Please design the part that keeps a ferrite-cored coil on the floor of a bench instrument when the unit is carried, knocked or turned over. Each unit has two such coils, so we need 2,000 a year. A coil weighs about 0.3 kg.

Datum: the floor, under the middle of the core. The core, a pair of E 55/28/21 ferrite halves, is 55 mm long (+1.2/−0.9 mm as sintered), 21 mm wide and 55 mm high, and is bedded in elastic adhesive. A foam cushion, 50 × 18 mm and 3 mm thick, lies on top and should be squeezed to 2 mm. The coil's former stands out 18.6 mm either side of the middle across the width, up to a height of 46.1 mm; stay clear of it. The floor has M3 threads 36.5 mm either side of the middle, along the length, for pan-head screws 5.6 mm across the head. Other parts begin 46 mm from the middle in that direction. Ferrite chips easily, so nothing hard may press on it. The air inside is warm and dry.

Ferrite must be held without hard pressure, so the foam takes up the height and the metal only limits movement. The part is a hat-shaped strap, laser cut from 1.21 mm galvanised DX51D and formed over a mandrel. The zinc saves a coating step.

The crown's underside is 57 mm up, which squeezes the foam to 2 mm when the feet lie flat on the floor. The legs are 56.8 mm apart inside, which leaves 0.3 mm at each end of the longest core, at 56.2 mm, and 0.9 mm at each end of a 55 mm core. With 0.3 mm at each end of a 55 mm core they would be only 55.6 mm apart, and the longest core would be 0.6 mm too long to go between them. Two lips, 30 mm long, turn down from the crown and hold the core crosswise with 0.3 mm of play on each side. They end 48 mm up: 7 mm down the core's side, yet 1.9 mm above the former.

The strap is 18 mm wide, like the foam. It is 84 mm long overall, inside the 92 mm available. The 4 mm holes at 73 mm pitch give the M3 screws some play, and the screw heads sit about 2.9 mm clear of the bends.

The part in build123d (millimetres):

```python
"""Core strap. Its legs hold the core lengthwise, and two lips on its crown crosswise."""

from build123d import *

BEND_R = 1.2
CORE_W = 55
CORE_MAX = 56.2  # the longest core, as sintered
CORE_T = 21
CUSHION = 2
STRAP_T, STRAP_W, STRAP_L, STRAP_PITCH, STRAP_HOLE = 1.21, 18, 84, 73, 4
STRAP_PLAY, LIP_L, LIP_H = 0.3, 30, 7

half, top = CORE_MAX / 2 + STRAP_PLAY + STRAP_T / 2, CUSHION + CORE_W + STRAP_T / 2
lip, low = CORE_T / 2 + STRAP_PLAY + STRAP_T / 2, CORE_W - LIP_H
with BuildPart() as strap:
    with BuildSketch(Plane.XZ):
        with BuildLine():
            FilletPolyline((-STRAP_L / 2, STRAP_T / 2), (-half, STRAP_T / 2), (-half, top), (half, top),
                           (half, STRAP_T / 2), (STRAP_L / 2, STRAP_T / 2), radius=BEND_R + STRAP_T / 2)
        trace(line_width=STRAP_T)
    extrude(amount=STRAP_W / 2, both=True)
    with BuildSketch(Plane.YZ):
        with BuildLine():
            FilletPolyline((-lip, low), (-lip, top), (lip, top), (lip, low), radius=BEND_R + STRAP_T / 2)
        trace(line_width=STRAP_T)
    extrude(amount=LIP_L / 2, both=True)
    with GridLocations(STRAP_PITCH, 0, 2, 1):
        Hole(STRAP_HOLE / 2)

result = strap.part
```
